- Job: press the lip of a cup-shaped polyurethane seal outwards, all round, so that it seals before the air pressure builds up and as it wears. The seal sits on the swinging vane of an air actuator.
- Cup: 41.9 × 18.1 mm inside at the lip's edge, 1.4 mm deep. Its walls lean inwards by 20° toward the web. Its ends are slightly pointed: it is 42.1 mm long in the middle and 41.7 mm at the corners. In the actuator, the chamber presses the lip's edge in by 0.25 mm all round. The centre is 13.1 mm from the shaft axis, on the vane's long axis.
- A clamp plate of 36.5 × 12.7 mm, on the same centre, holds the part down on the web.
- Two M2.5 bolts pass through, 2 and 20 mm from the shaft axis, on the same side of it as the centre.
- Wanted: about 1 N for every 3 mm of straight edge. More would cost output torque.
- Greased, with moist air, −20 to +80 °C, 500,000 strokes.
- 10,000 a year.

A light, even push over a lip that wears calls for many soft springs. I cut them from one sheet: 0.07 mm stainless 301 strip, which is springy as rolled and needs no hardening. A die blanks it, and a multi-slide raises the fingers.

There are 13 fingers on each long side and 5 on each end, 36 in all. They are just over 2 mm wide, with 0.6 mm slits between them, so each follows the lip on its own. The corners have none, because a finger there would have to bend along a curve.

The flat is 39.0 × 15.2 mm, so about 1.3 mm of it stands free of the clamp plate and flexes too. The slits run 2 mm into the flat, past the plate's edge. Each finger rises at 50° and stands 1.0 mm high, inside the 1.4 mm cup. On the long sides its tip overlaps the relaxed lip by 0.05 mm, and the chamber presses the lip further onto it. The cup's ends are pointed but the rows of fingers there are straight, so the middle finger of each end stands 0.07 mm short of the relaxed lip. It touches only once the chamber presses the lip in, and pushes about half as hard as one on a long side. That misses the 1 N wanted there, and a worn lip loses this finger first. As drawn, the part needs a change: the middle finger's bend must move out by 0.12 mm, and those of its two neighbours, which barely touch the relaxed lip, by 0.05 mm, with the blank longer by as much. Then these fingers too overlap the relaxed lip by about 0.05 mm. The force of about 1 N a finger is an estimate to be tested.

The part in FreeCAD (millimetres):

```python
"""Expander. Spring fingers that hold the lip against the chamber"""

import math
import FreeCAD as App
import Part
from FreeCAD import Vector

BLEND = 0.5
CLEARANCE = {2.5: 2.7, 3: 3.4, 4: 4.5}
CHAMBER_R, TAIL_R, CHAMBER_HALF = 35.0, 10.0, 9.5
CHAMBER_CORNER = 3.0
CHAMBER_DRAFT = 1.5
VANE_HALF = 3.2
VANE_BOLTS = (-2.0, -20.0)
VANE_BOLT_D = 2.5
COLLAR_H = 0.8
SEAL_DEPTH = 2.2
LIP_T, LIP_FLARE, LIP_PRELOAD = 0.7, 20, 0.25
EXPANDER_T, FINGER_R, FINGER_ANGLE, FINGER_LENGTH = 0.07, 1.0, 50, 0.8  # 1 N a finger
FINGER_GAP, FINGER_ROOT, FINGER_PRELOAD, FINGERS = 0.6, 2.0, 0.05, (13, 5)


def sin(degrees):
    return math.sin(math.radians(degrees))


def cos(degrees):
    return math.cos(math.radians(degrees))


def tan(degrees):
    return math.tan(math.radians(degrees))


def polar(radius, angle):
    return (radius * cos(angle), radius * sin(angle))


LIP_OFFSET = VANE_HALF + SEAL_DEPTH
LIP_TIP = -math.sqrt((CHAMBER_R + LIP_PRELOAD) ** 2 - LIP_OFFSET**2)
LIP_TAIL = math.sqrt((TAIL_R + LIP_PRELOAD) ** 2 - LIP_OFFSET**2)
LIP_HALF = CHAMBER_HALF + LIP_PRELOAD
PADDLE_X, PADDLE_HALF = (LIP_TIP + LIP_TAIL) / 2, (LIP_TAIL - LIP_TIP - CHAMBER_HALF * tan(CHAMBER_DRAFT)) / 2
FINGER_REACH = (FINGER_R + EXPANDER_T) * sin(FINGER_ANGLE) + FINGER_LENGTH * cos(FINGER_ANGLE)
FINGER_RISE = (FINGER_R + EXPANDER_T) * (1 - cos(FINGER_ANGLE)) + FINGER_LENGTH * sin(FINGER_ANGLE)
EXPANDER_INSET = LIP_T + (SEAL_DEPTH - COLLAR_H - FINGER_RISE) * tan(LIP_FLARE) - FINGER_PRELOAD + FINGER_REACH


def bolt_points():
    return [(x, 0) for x in VANE_BOLTS]


def finger_rows():
    """For each edge of the expander: the middle of its root, the way it faces, the row's length and its fingers."""
    corner = CHAMBER_CORNER + LIP_PRELOAD
    along, across = 2 * (PADDLE_HALF - corner), 2 * (LIP_HALF - corner)
    x, y = PADDLE_HALF - EXPANDER_INSET, LIP_HALF - EXPANDER_INSET
    return [((PADDLE_X + x, 0), 0, across, FINGERS[1]), ((PADDLE_X, y), 90, along, FINGERS[0]),
            ((PADDLE_X - x, 0), 180, across, FINGERS[1]), ((PADDLE_X, -y), 270, along, FINGERS[0])]


def finger_slits(length, count):
    """Where the slits between the fingers of a row lie."""
    pitch = (length + FINGER_GAP) / count
    return [pitch * (k - count / 2) for k in range(1, count)]


def finger_arc(radius):
    """Start, middle and end of a finger's bend, in the XZ plane."""
    points = [polar(radius, angle - 90) for angle in (0, FINGER_ANGLE / 2, FINGER_ANGLE)]
    return [centre + Vector(x, 0, z) for x, z in points]


def slit(y):
    """Round-ended cutter from the root of the fingers to beyond their tips."""
    r = FINGER_GAP / 2
    x0, x1 = -FINGER_ROOT + r, 2 * FINGER_REACH - r
    z = -1  # starts below the sheet
    a, b = Vector(x0, y - r, z), Vector(x1, y - r, z)
    c, d = Vector(x1, y + r, z), Vector(x0, y + r, z)
    wire = Part.Wire([
        Part.LineSegment(a, b).toShape(),
        Part.Arc(b, Vector(x1 + r, y, z), c).toShape(),
        Part.LineSegment(c, d).toShape(),
        Part.Arc(d, Vector(x0 - r, y, z), a).toShape(),
    ])
    return Part.Face(wire).extrude(Vector(0, 0, SEAL_DEPTH - z))


centre = Vector(0, 0, FINGER_R + EXPANDER_T)
tip_x, tip_z = polar(FINGER_LENGTH, FINGER_ANGLE)
tip = Vector(tip_x, 0, tip_z)
under = finger_arc(FINGER_R + EXPANDER_T)
over = finger_arc(FINGER_R)
finger = Part.Face(Part.Wire([
    Part.Arc(*under).toShape(),
    Part.LineSegment(under[2], under[2] + tip).toShape(),
    Part.LineSegment(under[2] + tip, over[2] + tip).toShape(),
    Part.LineSegment(over[2] + tip, over[2]).toShape(),
    Part.Arc(over[2], over[1], over[0]).toShape(),
    Part.LineSegment(over[0], under[0]).toShape(),
]))

half_x, half_y = PADDLE_HALF - EXPANDER_INSET, LIP_HALF - EXPANDER_INSET
expander = Part.makeBox(2 * half_x, 2 * half_y, EXPANDER_T, Vector(PADDLE_X - half_x, -half_y, 0))
expander = expander.makeFillet(BLEND, [e for e in expander.Edges if e.BoundBox.ZLength > EXPANDER_T / 2])
expander = expander.cut([Part.makeCylinder(CLEARANCE[VANE_BOLT_D] / 2, EXPANDER_T + 2, Vector(x, y, -1))
                         for x, y in bolt_points()])
for root, angle, length, count in finger_rows():
    row = App.Placement(Vector(*root, 0), App.Rotation(Vector(0, 0, 1), angle)).toMatrix()
    strip = finger.translated(Vector(0, -length / 2, 0)).extrude(Vector(0, length, 0))
    expander = expander.fuse(strip.transformed(row)).removeSplitter()
    expander = expander.cut([slit(y).transformed(row) for y in finger_slits(length, count)])

result = expander.removeSplitter()
Part.show(result)
```
